Two of these rods form the hose guide of a self-winding reel, so we need 6,000 a year. Each spans two sheet-metal end plates whose facing sides are 210 mm apart, and it also keeps them at that distance. Each plate has a 6.6 mm hole on the rod's axis, reached from outside.

Three plastic sleeves with a 15.4 mm bore turn freely on the rod and cover nearly its whole length. The hose can press on them with 400 N, at worst in the middle of the span. Everything gets wet and gritty, and the sleeves run without lubrication.

As a simple beam the rod sees 400 × 210/4 = 21 N·m. A solid 15 mm bar has a section modulus of 331 mm³, so the stress is 63 MPa and the middle sags about 0.15 mm. The sleeves keep 0.4 mm of play on it.

Free-cutting steel 11SMnPb30 suits a part that is only cut to length, faced and tapped. Zinc plating protects it.

Both ends have a blind M6 thread, 16 mm deep in a 20 mm hole, so one screw through each plate clamps it against the rod's end. The square end faces set the 210 mm. Chamfers of 0.5 mm let the sleeves slide on without scraping.

The model, in OpenSCAD:

```openscad
// Roller rod.

$fn = 96;

PLATE = 3;
WEB = 107;  // from the reel's middle plane to the inner face of each upright of its frame
END_T = 2;
EMBOSS = 3;
ROD_D = 15;
ROD_THREAD = 16;
ROD_DRILL = 20;
ROD_L = 2 * (WEB + PLATE - EMBOSS - END_T);
CHAMFER = 0.5;
eps = 0.01;

function lean(height, degrees) = height * tan(degrees);

// The room of a blind tapped hole that runs down from z = 0.
module tapped(d, pitch, thread, drill) {
    core = d - pitch;
    rotate_extrude()
        polygon([
            [0, eps],
            [d / 2, eps],
            [d / 2, -thread],
            [core / 2, -thread],
            [core / 2, -drill],
            [0, -drill - lean(core / 2, 31)],
        ]);
}

module hole() {
    tapped(6, 1, ROD_THREAD, ROD_DRILL);
}

module rod() {
    difference() {
        rotate_extrude()
            polygon([
                [0, 0],
                [ROD_D / 2 - CHAMFER, 0],
                [ROD_D / 2, CHAMFER],
                [ROD_D / 2, ROD_L - CHAMFER],
                [ROD_D / 2 - CHAMFER, ROD_L],
                [0, ROD_L],
            ]);
        translate([0, 0, ROD_L]) hole();
        rotate([180, 0, 0]) hole();
    }
}

rod();
```
